For road transport a long brush head is laid down on its machine, and this part under the head drops into a rest and keeps it there. It is welded under a flat plate, 100 mm long and 155 wide, at the head's lower end. The rest has two upright cheeks of 6 mm steel, 48 mm apart, each with a notch 58 mm wide at its floor, 70 at its mouth and 45 mm deep. Parked, the head slopes at 32 degrees, its lower end at the rest, and seen from above it crosses the cheeks 30.7 degrees off square. Allow 2.2 kN down and 1.1 kN sideways on the road. 60 a year.

The head comes down sloping and askew, so the part has to put both right. It is one upright plate of 10 mm S235, laser-cut and welded along the head's middle.

Its sole is cut at 32 degrees to the plate above and so lies level in the notches. It is 110 mm long, and its middle hangs 84 mm below the plate, which keeps the head's underside clear of the cheeks' tops.

The askew angle limits the thickness. Over the 60 mm across both cheeks, the keel wanders 36 mm sideways and takes up another 12 by its own thickness. That is 48 of the notch's 58 mm, so it drops in with 5 mm on each side.

Sideways load governs the strength. Askew, the keel leans on the outer edge of one cheek, where its sole hangs up to 104 mm below the plate: 1.1 kN × 104 mm on a root 88 mm long gives about 78 MPa, a third of S235's yield. The notches' wider mouths lead the keel in, with 6 mm more on each side; the sole's rounded corners lie beyond the cheeks and only take off the sharp points.

CAD program (build123d, mm):

```python
"""Rest keel. Its sole is level when the head is parked, and lies in both notches of the rest.

The origin is the middle of the head's brush, with X up the slope and Y from the sole towards the plate, whose underside is at y = -61.
"""

import math
from build123d import *

ORBIT_SHAFT = 50
BRUSH_L = 4000
END_X, END_T = BRUSH_L / 2 + 28, 12
END_FACE = END_X + END_T
COUPLING_X, COUPLING_L, COUPLING_HUB = END_FACE + 47, 90, 35
MOTOR_X = COUPLING_X + COUPLING_L - COUPLING_HUB + ORBIT_SHAFT
HAT_H = 110
HAT_FLOOR_L, HAT_FLOOR_T = 100, 6
PARK_ANGLE, KEEL_AT, KEEL_L, KEEL_T = 32, (-2140, -145), 110, 10


def polar(r, angle):
    return r * math.cos(math.radians(angle)), r * math.sin(math.radians(angle))


def outline(*corners, mode=Mode.ADD):
    """A polygon in the sketch; a corner (x, y, r) is rounded."""
    face = Face(Wire.make_polygon([c[:2] for c in corners]))
    for x, y, r in (c for c in corners if len(c) == 3):
        face = face.fillet_2d(r, [face.vertices().sort_by_distance((x, y, 0))[0]])
    add(face if face.normal_at().Z > 0 else -face, mode=mode)


(x, y), (dx, dy), top = KEEL_AT, polar(KEEL_L / 2, -PARK_ANGLE), -HAT_H / 2 - HAT_FLOOR_T
with BuildPart() as keel:
    with BuildSketch():
        outline((8 - MOTOR_X, top), (x - dx, y - dy, 8), (x + dx, y + dy, 8), (HAT_FLOOR_L - 4 - MOTOR_X, top))
    extrude(amount=KEEL_T / 2, both=True)

result = keel.part
```
